Datum: elbow axis, x toward the forearm, z up, y across; mm.
- Upper cover of a robot's elbow. It hides a motor, a belt and a loop of cables, and is the part that people see and touch.
- Elbow casting inside: M3 bosses at (−102, 114) and (23, 124) on both sides, ends at y ±50.7 and ±50.6. Its top is at z 133; the cables reach back to x −138.
- A rim on the casting, radii 43 to 51 about the elbow axis, out to y ±50.5, stands behind the cover's lower edge. Ahead of x 23 it runs on level, at z 40 to 45.5.
- The upper arm's end, radius 42, turns about the elbow axis below.
- The forearm turns in front of the plane x 50. Its reducer, Ø80 at z 90, comes through the front; a separate guard, 91 mm wide, closes the space below it. A stop dog on the reducer turns with the forearm inside the cover, at x 38 to 44, and reaches z 134.5.
- A lower tray meets the cover at z 18.
- The cover must lift off with the forearm in place. No gap over 2.5 mm.
- Needed: 800 a year.

A large light shell at this number suits injection-moulded ABS, with a 2.5 mm wall and 1° of draft on its sides. It leaves the mould upward, the same way as it leaves the robot.

That decides the front opening. Over the reducer it is an arc of R42, but below it runs straight down and out, so that the cover passes over the reducer. The guard fills that slot.

The lower edge is an arch of R48, 6 mm clear of the upper arm, and runs on level at z 45 ahead of x 17. The casting's rim closes this space from inside. The front stands about 1.5 mm from the forearm's plane.

The shell is 110 mm wide at the bottom, and its roof falls from z 138 to 127 at the tail. Edges of R10 and rear corners of R30 suit a place where hands go.

Four countersunk holes lie across the pull. They are drilled in a jig, which saves two slides in the mould.

The model, in CadQuery:

```python
"""Elbow cover."""

from math import radians, tan
import cadquery as cq

ELBOW_OFFSET = 90
MOULD_DRAFT = 1
COVER_WALL = 2.5
SEAM = 0.3
CLEAR = {3: 3.4, 4: 4.5, 5: 5.5, 8: 9}
SUNK_HEAD = {3: 6.72, 4: 8.96}  # ISO 10642
DRILL_POINT = 118
ELBOW_HALF, ELBOW_FRONT, ELBOW_REAR, ELBOW_TOP, ELBOW_TAIL_TOP, ELBOW_SEAM = 54, 48.5, -148, 138, 127, 18
ELBOW_CORNER, ELBOW_EDGE, ARCH_R, CHIN, ELBOW_OPENING = 30, 10, 48, 45, 42
ELBOW_SCREWS = [(-102, 114), (23, 124)]
GUARD_HALF = 45.5


def slope(height, draft=MOULD_DRAFT):
    return height * tan(radians(draft))


def elbow_plan(half, rear, front, corner):
    return (
        cq.Workplane("XY", origin=(0, 0, ELBOW_SEAM))
        .moveTo(front, -half)
        .lineTo(front, half)
        .lineTo(rear + corner, half)
        .tangentArcPoint((rear, half - corner), relative=False)
        .lineTo(rear, corner - half)
        .tangentArcPoint((rear + corner, -half), relative=False)
        .close()
    )


def elbow_skin(inset=0):
    past = ELBOW_FRONT + 20
    side = (
        cq.Workplane("XZ")
        .moveTo(past, ELBOW_TOP - inset)
        .lineTo(-20, ELBOW_TOP - inset)
        .tangentArcPoint((ELBOW_REAR - 1, ELBOW_TAIL_TOP - inset), relative=False)
        .lineTo(ELBOW_REAR - 1, 0)
        .lineTo(past, 0)
        .close()
        .extrude(2 * ELBOW_HALF, both=True)
    )
    # the rim of the top, without its front edge and the line where the fall begins
    skin = (
        elbow_plan(ELBOW_HALF + 1 - inset, ELBOW_REAR + inset, past - 5, ELBOW_CORNER - inset)
        .extrude(ELBOW_TOP + 1 - ELBOW_SEAM, taper=MOULD_DRAFT)
        .intersect(side)
        .edges()
        .filter(lambda e: e.Center().z > 100 and (abs(e.Center().y) > 1 or e.Center().x < -100))
        .fillet(ELBOW_EDGE - inset)
    )
    front = cq.Plane(
        origin=(ELBOW_FRONT - inset, 0, ELBOW_OFFSET), xDir=(0, 1, 0), normal=(1, 0, slope(1, 0.6))
    )
    return skin.cut(cq.Workplane(front).rect(300, 300).extrude(50))


def guard_notch(low, gap=0):
    top, half = ELBOW_OFFSET + 1 + gap, GUARD_HALF + gap
    foot = half + slope(top - low)
    return (
        cq.Workplane("YZ", origin=(ELBOW_FRONT - 6, 0, 0))
        .polyline([(-foot, low), (foot, low), (half, top), (-half, top)])
        .close()
        .extrude(66)
        .edges("|X and >Z")
        .fillet(1 + gap)
    )


def elbow_cover_openings():
    """The arch over the upper arm, and the notch round the forearm's reducer and its guard."""
    arch = (
        cq.Workplane("XZ")
        .circle(ARCH_R)
        .extrude(2 * ELBOW_HALF, both=True)
        .union(
            cq.Workplane("XZ")
            .rect(ELBOW_FRONT + 60, CHIN, centered=False)
            .extrude(2 * ELBOW_HALF, both=True)
        )
    )
    notch = (
        cq.Workplane("YZ", origin=(ELBOW_FRONT - 6, 0, ELBOW_OFFSET))
        .circle(ELBOW_OPENING)
        .extrude(66)
        .union(guard_notch(0, SEAM))
    )
    return arch, notch


def elbow_flank(z):
    return ELBOW_HALF + 1 - slope(z - ELBOW_SEAM)


def cover_screw(x, z):
    """A countersunk hole into the +Y flank."""
    d, sink, depth = CLEAR[3], SUNK_HEAD[3], 4
    return (
        cq.Workplane("XY", origin=(x, elbow_flank(z), z))
        .polyline([
            (0, 1),
            (sink / 2 + 1, 1),
            (d / 2, (d - sink) / 2),
            (d / 2, -depth),
            (0, -depth - d / 2 / tan(radians(DRILL_POINT / 2))),
        ])
        .close()
        .revolve(360, (0, 0, 0), (0, 1, 0))
    )


def elbow_cover_moulding():
    cover = elbow_skin().cut(elbow_skin(COVER_WALL))
    for opening in elbow_cover_openings():
        cover = cover.cut(opening)
    return cover


piece = elbow_cover_moulding()
for x, z in ELBOW_SCREWS:
    screw = cover_screw(x, z)
    piece = piece.cut(screw).cut(screw.mirror("XZ"))

result = piece
```
